Two cables enter a motor's plastic cover through a notch in its rim, and dust and splashing oil must stay out.

- The notch is 22 mm wide at the rim, 20 at its top and 22 high, in a wall 2.5 thick.
- Below the notch lies a flat rubber gasket, on which the cover's rim sits.
- The cables are 5.8 and 5 mm across, side by side, about 12 above the gasket. Their plugs are fitted after threading.
- The cover is pushed down over the seal, and comes off for service.
- Gaps between the cables may be filled with sealant.
- 3,000 needed a year.

The opening tapers and the cables are not quite fixed in place, so the seal has to adapt. Soft foam does that with little force on a thin plastic wall; a moulded rubber grommet would need a closer notch. It must be closed-cell nitrile (NBR) foam: open cells would soak up the oil and let it through.

I cut a plain block on a steel-rule die, 28 wide and 25 high. It is 6 wider than the notch at the rim and 3 higher, so it is squeezed on both sides and from above as the cover goes on. The fitter presses its sides into the notch as the cover comes down, or the rim would land on them and stand off the gasket. At 12 thick it reaches well past the 2.5 mm wall.

One 10 mm hole takes both cables. Side by side they measure 10.8, so the foam grips them at the sides. But they are only 5.8 and 5 high and fill about 60% of the hole, so sealant must close the rest: above, below and between them. The hole's middle is 12.5 above the gasket.

The part in CadQuery (millimetres):

```python
"""Notch seal, lying flat as it is cut: y = 0 rests on the gasket, y points up from it, and z runs through the cover's wall."""

import cadquery as cq

NOTCH_SIDE = 22
NOTCH_SEAL_T, NOTCH_SQUEEZE, NOTCH_CABLES = 12, 3, (0, 12.5)
radius = 1
thickness = NOTCH_SEAL_T
spots = [NOTCH_CABLES]
d = 10

result = (
    cq.Workplane("XY")
    .box(NOTCH_SIDE + 2 * NOTCH_SQUEEZE, NOTCH_SIDE + NOTCH_SQUEEZE, thickness, centered=(True, False, False))
    .edges("|Z")
    .fillet(radius)
    .cut(cq.Workplane("XY").pushPoints(spots).circle(d / 2).extrude(thickness))
)
```
